Fixed foot of a six-axis arm, 150 a year, indoors. Sizes from the waist axis and mounting face (z 0), y rearward.

- Below: steel plate, M16 threads on 268 square, 10 mm dowels at (-146, -80) and (146, 80).
- Above: reducer output, 150 spigot, face at z 110, nine M10 threads on 112, first at 20°. Its case turns: 182 across from z 118, 222 from z 140, and under that flange eight M10 screw heads, 221 across from z 130. The turret turns from z 153.
- Cable tube from below: 58 pilot, face at z 90, four M4 on 76 at 45°.
- Harness clamp: M6 at x ±26, y 95, face at z 77.
- Connector plate at y 334: M5 at x 0, ±100, z 43 and 138. Its board fills x -33 to 93, z 52 to 92. Two sockets and an air union reach in to y 315; their nuts are 52 across at x -62, z 92, 38 at x 2, z 108, and 20 at x 62, z 108.
- Stop pin: 20 across, y 145, top at z 166, free to bend from z 132; 35 kN sideways.
- Also a grease inlet M8 x 1, M6 earth points, and a 4 mm gauge hole at z 130.
- Emergency stop: 3.5 kN m of tilt.

This piece never moves, so its weight costs no drive torque. Ductile iron gives stiffness and a tough seat for the stop pin. Sand casting suits 150 a year, and one core forms both the hollow under the deck and the rear room.

A 20 thick deck joins the reducer above to the cable tube below. Buttresses run from its wall to a foot 320 square. Tilt over a corner is the worst: it loads one foot screw with 3.5 / 0.379 = 9.2 kN, which is light for an M16.

The top is a ring at z 150, 3 under the turret. Its recess keeps at least 3 clear of the turning case. The stop pin's hole starts at the bottom of a slot 50 x 24 and 18 deep, so the pin can bend there without breaking the rim.

The rear window is milled, since the board needs a truer opening than a core leaves. A web across one corner carries the earth screw. Machined faces get 2.5 of stock.

The model, in CadQuery:

```python
"""Base."""

import math
import cadquery as cq

LEAD = 0.8  # lead-in chamfer of seats and spigots
STOCK = 2.5  # machining allowance of the castings
PITCH = {3: 0.5, 4: 0.7, 5: 0.8, 6: 1.0, 8: 1.25, 10: 1.5, 12: 1.75, 16: 2.0}
CLEAR = {3: 3.4, 4: 4.5, 5: 5.5, 6: 6.6, 8: 9, 10: 11, 12: 13.5, 16: 17.5}
COUNTERBORE = {3: 6.5, 4: 8.2, 5: 9.5, 6: 11, 8: 15, 10: 18, 12: 20, 16: 26}
TOOTHED = (6.4, 11, 0.7)  # the lock washer of an M6 earth point


def polar(r, angle):
    return r * math.cos(math.radians(angle)), r * math.sin(math.radians(angle))


def circle_of(count, pcd, first=0.0):
    return [polar(pcd / 2, first + 360 * k / count) for k in range(count)]


def corners(u, v):
    return [(i * u, j * v) for i in (-1, 1) for j in (-1, 1)]


def disc(on, d, a, b, spots=((0, 0),)):
    return cq.Workplane(on).workplane(offset=a).pushPoints(list(spots)).circle(d / 2).extrude(b - a)


def outline(*points):
    """A sketch through (u, v) or (u, v, corner radius), counterclockwise."""
    sketch = cq.Sketch().polygon([p[:2] for p in (*points, points[0])])
    for u, v, r in (p for p in points if len(p) == 3):
        sketch.reset().vertices(cq.selectors.NearestToPointSelector((u, v, 0))).fillet(r)
    return sketch.reset()


def pad(u, v, r):
    return outline((u[0], v[0], r), (u[1], v[0], r), (u[1], v[1], r), (u[0], v[1], r))


def octagon(half, bevel, r):
    a, b = half, half - bevel
    return outline(*[(*p, r) for p in ((-b, -a), (b, -a), (a, -b), (a, b), (b, a), (-b, a), (-a, b), (-a, -b))])


def prism(on, sketch, a, b):
    return cq.Workplane(on).workplane(offset=a).placeSketch(sketch).extrude(b - a)


def blend(*stations):
    """A ruled loft through (height, sketch)."""
    return cq.Workplane("XY").placeSketch(*[sketch.moved(cq.Location((0, 0, z))) for z, sketch in stations]).loft(ruled=True)


def turned(*profile):
    """A revolve of (diameter, height) or (diameter, height, corner radius) about Z."""
    sketch = outline(*[(p[0] / 2, *p[1:]) for p in profile])
    return cq.Workplane("XZ").placeSketch(sketch).revolve(360, (0, 0, 0), (0, 1, 0))


def tap(on, size, length, spots, seat, joint):
    """Blind threads with their deeper core holes: the heads bear at seat, the thread begins at joint."""
    way = math.copysign(1, joint - seat)
    thread_end = seat + way * math.ceil(length + 2 * PITCH[size])
    core = disc(on, round(size - PITCH[size] + 0.001, 1), joint, thread_end + way * 2 * PITCH[size], spots)
    return disc(on, size, joint - way * 0.5, thread_end, spots).union(core)


O_CORD = 2.5
O_DEPTH = 2.0
O_ROOM = 6.8
GREASE_PLUG, GREASE_PITCH = 8, 1
FOOT, FOOT_HIGH, FOOT_BEVEL = 320, 20, 14
BASE_HIGH, BASE_TOP_D, BASE_LOW_D, BASE_WALL = 150, 252, 300, 11
BOX_HALF, BOX_BACK, BOX_FLOOR, BOX_TOP = 116, 334, 34, BASE_HIGH - 3
BOX_ROOM = (104, BOX_FLOOR + 9, BASE_HIGH - 13)  # half width, floor, ceiling
BOX_WALL, BOX_WINDOW, WINDOW_R = 16, (98, BOX_FLOOR + 15, BASE_HIGH - 20), 7  # the window is milled, 2.5 or more clear of the board: half width, bottom, top
EARTH_WEB, EARTH_STEP = 30, 9  # a web across the window's corner carries the main earth screw, so far behind the plate
DECK = (90, 110)  # under the J1 output
FOOT_SEAT = FOOT_HIGH - 2
FOOT_SCREWS = corners(134, 134)
FOOT_HOLE = 10.2
FOOT_HOLES = corners(146, 80)
PLATE_T = 3.04
PLATE_SCREWS = [(z, x) for z in (BOX_FLOOR + 9, BASE_HIGH - 12) for x in (-100, 0, 100)]
BASE_EARTH = (BOX_WINDOW[2] - 10, 10 - BOX_WINDOW[0])
FOOT_EARTH = (147, 106)  # a strap goes from here to the pedestal
HARNESS_Y, HARNESS_Z, HARNESS_CLAMP = 95, 48, (71, 30, 58)  # a split clamp on two posts under the deck grips the whole harness
CLAMP_SCREWS = [(-26, HARNESS_Y), (26, HARNESS_Y)]
CLAMP_SEAT, CLAMP_JOINT = HARNESS_Z - HARNESS_CLAMP[2] / 2, HARNESS_Z + HARNESS_CLAMP[2] / 2
J1_OUT_D = 150
J1_FLANGE_D = 222
J1_OUT_SCREWS = circle_of(9, 112, 20)
J1_OUT_RING = 70  # bore of the O-ring between deck and output; the grease presses it against its rebate's wall
TUBE_D = 50
TUBE_PILOT = 58
TUBE_SCREWS = circle_of(4, 76, 45)
J1_STOP_R, J1_WELL = 145, (50, 24, 18)  # on the rear box, its sleeve 6 clear of the turret's skirt; the pin stands in a slot, where it has room to bend
STOP_D, STOP_LENGTH, STOP_OUT = 20, 60, J1_WELL[2] + 16
J1_INLET, INLET_WELL = (106, 0, 100), (13, 32)  # the plug lies at the bottom of a well. Grease goes in through the deck, rises through the reducer and leaves at the turret's roof
ZERO_PIN, ZERO_DEEP, ZERO_PITCH = 4, 4, 40


def box_window(stock=0):
    half, low, top, web = BOX_WINDOW[0] - stock, BOX_WINDOW[1] + stock, BOX_WINDOW[2] - stock, EARTH_WEB - stock / 2
    return outline(*[(*p, WINDOW_R) for p in ((low, -half), (top - web, -half), (top, web - half), (top, half), (low, half))])


def base_room():
    """The hollow under the deck and in the rear box."""
    (half, floor, ceiling), mouth, back = BOX_ROOM, BASE_LOW_D - 2 * BASE_WALL - 28, BOX_BACK - BOX_WALL
    rear = outline(
        (60, 24), (170, 24, 20), (230, floor, 20), (back, floor, 5), (back, ceiling, 5), (172, ceiling, 8),
        (168, DECK[0] + 6, 10), (140, DECK[0] + 6, 8), (128, DECK[0] - 12, 8), (60, DECK[0] - 12),
    )
    return (
        turned((0, -STOCK), (mouth, -STOCK), (mouth, 24), (BASE_TOP_D - 12, DECK[0] - STOCK, 10), (0, DECK[0] - STOCK))
        .union(prism("YZ", rear, -half, half))
        .union(prism("ZX", box_window(STOCK), back - 4, BOX_BACK + 2 * STOCK))
    )


def base_casting():
    half, lean = FOOT / 2, 3
    part = blend((-STOCK, octagon(half, FOOT_BEVEL, 8)), (FOOT_HIGH, octagon(half - 1, FOOT_BEVEL, 8)))
    part = part.union(
        turned(
            (0, 10), (BASE_LOW_D + 6, 10), (BASE_LOW_D + 5, FOOT_HIGH - 2), (BASE_LOW_D - 4, FOOT_HIGH + 8, 10),
            (BASE_TOP_D + 2, BASE_HIGH - 22, 60), (BASE_TOP_D, BASE_HIGH + STOCK), (0, BASE_HIGH + STOCK),
        )
    )
    buttress = blend((12, pad((-62, 62), (3 - half, half - 3), 8)), (BASE_HIGH - 14, pad((-40, 40), (-122, 122), 8)))
    part = part.union(buttress).union(buttress.rotate((0, 0, 0), (0, 0, 1), 90))
    part = part.union(
        blend(
            (8, pad((-BOX_HALF - lean, BOX_HALF + lean), (40, BOX_BACK + STOCK + 0.4), 8)),
            (BOX_TOP, pad((-BOX_HALF, BOX_HALF), (40, BOX_BACK + STOCK), 8)),
        )
    )
    under = outline((half, 0), (BOX_BACK + 10, 0), (BOX_BACK + 10, BOX_FLOOR), (232, BOX_FLOOR, 20), (176, 14, 20), (half, 12))
    part = part.cut(prism("YZ", under, -half, half))
    # pad round the stop pin's slot
    part = part.union(
        cq.Workplane("XY", origin=(0, J1_STOP_R - 4, BASE_HIGH - 8))
        .slot2D(J1_WELL[0] + 26, J1_WELL[1] + 26)
        .workplane(offset=8 + STOCK)
        .slot2D(J1_WELL[0] + 24, J1_WELL[1] + 24)
        .loft(ruled=True)
    )
    part = part.cut(
        turned(
            (0, DECK[1] + 5 + STOCK), (J1_OUT_D + 10, DECK[1] + 5 + STOCK), (J1_OUT_D + 24, DECK[1] - 2),
            (J1_FLANGE_D + 4, DECK[1] - 2, 8), (J1_FLANGE_D + 8, BASE_HIGH + 5), (0, BASE_HIGH + 5),
        )
    )
    part = part.cut(base_room())
    post = turned((0, CLAMP_JOINT - STOCK), (18, CLAMP_JOINT - STOCK), (21, DECK[0]), (0, DECK[0]))
    for x, y in CLAMP_SCREWS:
        part = part.union(post.translate((x, y, 0)))
    return part


# the casting, faced at its foot, back and top
part = base_casting().intersect(
    cq.Workplane("XY").box(400, 600, BASE_HIGH, centered=(True, False, False)).translate((0, BOX_BACK - 600, 0))
)

# seats of the deck, from below to above
part = part.cut(
    turned(
        (0, DECK[0] - 4),
        (150, DECK[0] - 4),
        (150, DECK[0]),
        (TUBE_PILOT + O_ROOM, DECK[0]),
        (TUBE_PILOT + O_ROOM, DECK[0] + O_DEPTH),
        (TUBE_PILOT, DECK[0] + O_DEPTH),
        (TUBE_PILOT, DECK[1] - O_DEPTH - LEAD),
        (TUBE_PILOT + 2 * LEAD, DECK[1] - O_DEPTH),
        (J1_OUT_RING + 2 * O_CORD, DECK[1] - O_DEPTH),
        (J1_OUT_RING + 2 * O_CORD, DECK[1]),
        (J1_OUT_D, DECK[1]),
        (J1_OUT_D, DECK[1] + 5 - LEAD),
        (J1_OUT_D + 2 * LEAD, DECK[1] + 5),
        (J1_OUT_D + 16, DECK[1] + 5),
        (J1_OUT_D + 16, DECK[1] + 9),
        (0, DECK[1] + 9),
    )
)
part = part.cut(disc("XY", 28, CLAMP_JOINT - 4, CLAMP_JOINT, CLAMP_SCREWS))

# screws
part = part.cut(disc("XY", CLEAR[16], -0.5, FOOT_SEAT + 0.5, FOOT_SCREWS))
part = part.cut(disc("XY", COUNTERBORE[16], FOOT_SEAT, FOOT_SEAT + 8, FOOT_SCREWS))
part = part.cut(disc("XY", FOOT_HOLE, 0, FOOT_HIGH + 1, FOOT_HOLES))
part = part.cut(disc("XY", CLEAR[10], DECK[0] - 0.5, DECK[1] + 0.5, J1_OUT_SCREWS))
part = part.cut(tap("XY", 4, 12, TUBE_SCREWS, DECK[0] - 5, DECK[0]))
part = part.cut(tap("XY", 6, 70, CLAMP_SCREWS, CLAMP_SEAT, CLAMP_JOINT))
part = part.cut(tap("ZX", 5, 12, PLATE_SCREWS, BOX_BACK + PLATE_T, BOX_BACK))

# window of the rear box, with the main earth point on its web
earth_face = BOX_BACK - EARTH_STEP
earth_pocket = pad((BOX_WINDOW[2] - 44, BOX_WINDOW[2]), (-BOX_WINDOW[0], 44 - BOX_WINDOW[0]), WINDOW_R)
part = part.cut(prism("ZX", box_window(), BOX_BACK - BOX_WALL - 1, BOX_BACK))
part = part.cut(prism("ZX", earth_pocket, earth_face, BOX_BACK))
part = part.cut(disc("ZX", 6, earth_face + 0.5, BOX_BACK - BOX_WALL - 0.5, [BASE_EARTH]))

# earth point of the foot
part = part.cut(disc("XY", TOOTHED[1] + 2, FOOT_SEAT, FOOT_HIGH + 1, [FOOT_EARTH]))
part = part.cut(tap("XY", 6, 10, [FOOT_EARTH], FOOT_SEAT + TOOTHED[2], FOOT_SEAT))

# slot and reamed hole of the stop pin; P7 grips an m6 pin by 0.02 to 0.055
stop_z = BASE_HIGH - J1_WELL[2]
part = part.cut(cq.Workplane("XY", origin=(0, J1_STOP_R, stop_z)).slot2D(J1_WELL[0], J1_WELL[1]).extrude(J1_WELL[2]))
part = part.cut(disc("XY", round(STOP_D - 0.02, 2), stop_z + STOP_OUT - STOP_LENGTH - 1, stop_z + 0.5, [(0, J1_STOP_R)]))

# grease inlet: the well, the plug's thread and its core hole right through the wall
inlet_x, inlet_spot = J1_INLET[0], J1_INLET[1:]
part = part.cut(
    cq.Workplane("XY", origin=J1_INLET)
    .polyline([(-0.3 * INLET_WELL[0], 0), (0, INLET_WELL[0] / 2), (INLET_WELL[1], INLET_WELL[0] / 2), (INLET_WELL[1], 0)])
    .close()
    .revolve(360, (0, 0, 0), (1, 0, 0))
)
part = part.cut(disc("YZ", GREASE_PLUG, inlet_x - 11, inlet_x + 5, [inlet_spot]))
part = part.cut(disc("YZ", GREASE_PLUG - GREASE_PITCH, TUBE_D / 2, inlet_x, [inlet_spot]))

# zero hole
zero_x = BASE_TOP_D / 2 + 1.5
part = part.cut(disc("YZ", ZERO_PIN, zero_x - ZERO_DEEP, zero_x + 3, [(0, BASE_HIGH - ZERO_PITCH / 2)]))

result = part
```
